The cables and the customer's air lines enter our robot through one plate at the back of its base. Positions are (across, up) from the base's middle and underside.

The base has a window from −49 to 49 and from 24 to 172 in a flat face 132 wide and 189 high, with M4 threads at ±55 and heights 30, 98 and 166.

The plate carries:
- motor socket at (−24, 50): 34 body, four M3 screws on a 36 square
- signal socket at (30, 42): 20 body, four M3 on a 22 square
- air block at (27, 78): 19 neck, two M3 27 apart, one above the other
- a user socket and a push button with M12 × 1 threads, at (−34, 87) and (−10, 87)
- M4 earth connection at (7, 33)
- inside, a circuit board on four clinch standoffs for 4.2 holes, at (±39, 135 ± 26)

It must conduct to earth, close the window to IP40 and stand a 100 N pull on a cable. 1,500 a year.

The plate is flat and full of holes, so it is laser cut from DC01 sheet. Threads are then drilled and tapped in a jig. Zinc plating protects it and still conducts, which paint would not do under the earth screw.

It measures 124 by 164 with 5 mm corners. That overlaps the window by 13 at the sides and 8 above and below, and stays inside the base's flat face. Six 4.5 holes take the screws to the base.

The threads decide the thickness. At 3.04 mm an M3 thread has six turns, an M4 about four, and the M12 × 1 parts three, which is enough with a nut behind them. The sockets and air block can then be screwed on from outside without loose nuts. A 100 N pull hardly bends a sheet this thick over a 98 mm window.

The sockets' holes are 34.6 and 20.6, and the air block's is 20, so the bodies drop in freely. The board's four 4.2 holes take clinched standoffs.

The model, in FreeCAD:

```python
"""Connector plate, laid flat: x is across, to the left as one faces the plate from outside, and y is up. Its outer face is z = 0, and z runs into the base."""

import FreeCAD as App
import Part
from FreeCAD import Vector

THICK_SHEET = 3.04
CLEARANCE = {2.5: 2.9, 3: 3.4, 4: 4.5, 5: 5.5, 6: 6.6, 8: 9}


def grid(us, vs):
    return tuple((u, v) for u in us for v in vs)


def moved(points, centre):
    return tuple((u + centre[0], v + centre[1]) for u, v in points)


PLATE_SCREWS = grid((-55, 55), (30, 98, 166))
PLATE_RECT = (-62, 62, 16, 180)
MOTOR_SOCKET, SIGNAL_SOCKET, AIR_INLET, USER_INLET, BRAKE_BUTTON, EARTH = (-24, 50), (30, 42), (27, 78), (-34, 87), (-10, 87), (7, 33)
MOTOR_SOCKET_SIZE, SIGNAL_SOCKET_SIZE = (40, 34, 44, 36), (23, 20, 28, 22)  # shell, rear, flange, hole spacing
AIR_NECK = 19
PANEL_THREAD = 12
BOARD_AT = (0, 135)
BOARD_HOLES = grid((-39, 39), (-26, 26))
BOARD_SCREWS = moved(BOARD_HOLES, BOARD_AT)
AIR_SCREWS = grid((0,), (-27 / 2, 27 / 2))


def socket_screws(size):
    return grid(*[(-size[3] / 2, size[3] / 2)] * 2)


PANEL_SCREWS = (*moved(socket_screws(MOTOR_SOCKET_SIZE), MOTOR_SOCKET), *moved(socket_screws(SIGNAL_SOCKET_SIZE), SIGNAL_SOCKET),
                *moved(AIR_SCREWS, AIR_INLET))
# Centre and diameter
CONNECTOR_PLATE_CUTS = (*((p, 3) for p in PANEL_SCREWS), (EARTH, 4),
                        (USER_INLET, PANEL_THREAD), (BRAKE_BUTTON, PANEL_THREAD),
                        *((p, 4.2) for p in BOARD_SCREWS))
CONNECTOR_PLATE_HOLES = (*((p, CLEARANCE[4]) for p in PLATE_SCREWS), (MOTOR_SOCKET, MOTOR_SOCKET_SIZE[1] + 0.6),
                         (SIGNAL_SOCKET, SIGNAL_SOCKET_SIZE[1] + 0.6), (AIR_INLET, AIR_NECK + 1))
SHEET_CORNER = 5


def pierce(sheet, holes):
    """Cuts holes through the sheet."""
    return sheet.cut([Part.makeCylinder(d / 2, THICK_SHEET + 2, Vector(x, y, -1)) for (x, y), d in holes])


x0, x1, y0, y1 = PLATE_RECT
plate = Part.makeBox(x1 - x0, y1 - y0, THICK_SHEET, Vector(x0, y0, 0))
plate = plate.makeFillet(SHEET_CORNER, [e for e in plate.Edges if e.BoundBox.ZLength > THICK_SHEET / 2])
plate = pierce(plate, CONNECTOR_PLATE_HOLES + CONNECTOR_PLATE_CUTS)

result = plate
Part.show(result)
```
